- Presses a small potentiometer against the deck of a servo case, so that it can't shift as its shaft turns.
- Datum: centre of the potentiometer's back, which is 10 mm square.
- Two plastic bosses, one at each side, end 0.1 mm beyond that back. They are 3.4 mm wide and begin 5.35 mm from the centre.
- Each takes a 1.7 mm screw with a 3 mm head, 6.7 mm from the centre.
- Three solder pins stand 2.5 mm out of the back, in a row 4.5 mm from its centre on a side without a boss. Their 0.8 mm wires cross behind the strap, 2 mm from the back.
- Force wanted: 15 to 40 N at the middle of the back, whatever torque the screws get and although part heights vary.
- The force must last for years; dry, warm interior.
- 50,000 a year.

If the screws clamped the potentiometer directly, their torque would set the force. Here they pull the strap's ends flat on the bosses, and a dimple in the middle does the pressing.

The dimple is 0.3 mm high and the back lies 0.1 mm lower than the bosses, so at nominal heights the strap bends by 0.2 mm. A 4 × 0.25 mm strip held at both ends over 10.7 mm gives about 155 N/mm, hence some 30 N. The bending stress is 30 × 10.7 / 8 over a section of 0.042 mm³, near 960 MPa. Only spring-temper strip stands that for years, so I choose stainless 301.

The force stays between 15 and 40 N while the bend stays between 0.10 and 0.25 mm; at 0.25 mm the stress is near 1240 MPa, which again takes spring temper. So the errors in the potentiometer's thickness, the bosses' height and the dimple may together take away 0.10 mm of bend or add 0.05 mm, no more. An error of 0.05 mm in each could already leave 8 N or give 54 N. The tolerances of all three must be set within that sum before the strap is made, and the potentiometers gauged for thickness as they come in.

The strap is 16.8 mm long, with 1.9 mm holes for the screws. Holes, dimple and outline come from one progressive die, and deburring follows. Deburring blunts the long edges, which the wires cross, and the corners are rounded.

CAD program (CadQuery, mm):

```python
"""Potentiometer strap. A leaf spring: its ends are screwed flat on their bosses, and its dimple presses the potentiometer against the deck.

The origin is the middle of the face away from the potentiometer, 0.35 mm behind the brief's datum; z points to the potentiometer, y from screw to screw.
"""

import cadquery as cq

CASE_CORNER = 0.8
POT_SCREW_Y = 6.7
STRAP_SIZE, STRAP_THICK, STRAP_HOLE_D = (4, 16.8), 0.25, 1.9
DIMPLE_D, DIMPLE_HEIGHT = 1, 0.3  # in the strap's middle, the only place where it touches the potentiometer

dimple = cq.Workplane(
    obj=cq.Solid.makeCone(DIMPLE_D / 2 + DIMPLE_HEIGHT, DIMPLE_D / 2, DIMPLE_HEIGHT)
)

strap = (
    cq.Workplane("XY")
    .box(*STRAP_SIZE, STRAP_THICK, centered=(True, True, False))
    .edges("|Z")
    .fillet(CASE_CORNER)
    .faces(">Z")
    .workplane(origin=(0, 0, 0))
    .pushPoints([(0, -POT_SCREW_Y), (0, POT_SCREW_Y)])
    .hole(STRAP_HOLE_D)
    .union(dimple.translate((0, 0, STRAP_THICK)))
    .cut(dimple)
)

result = strap
```
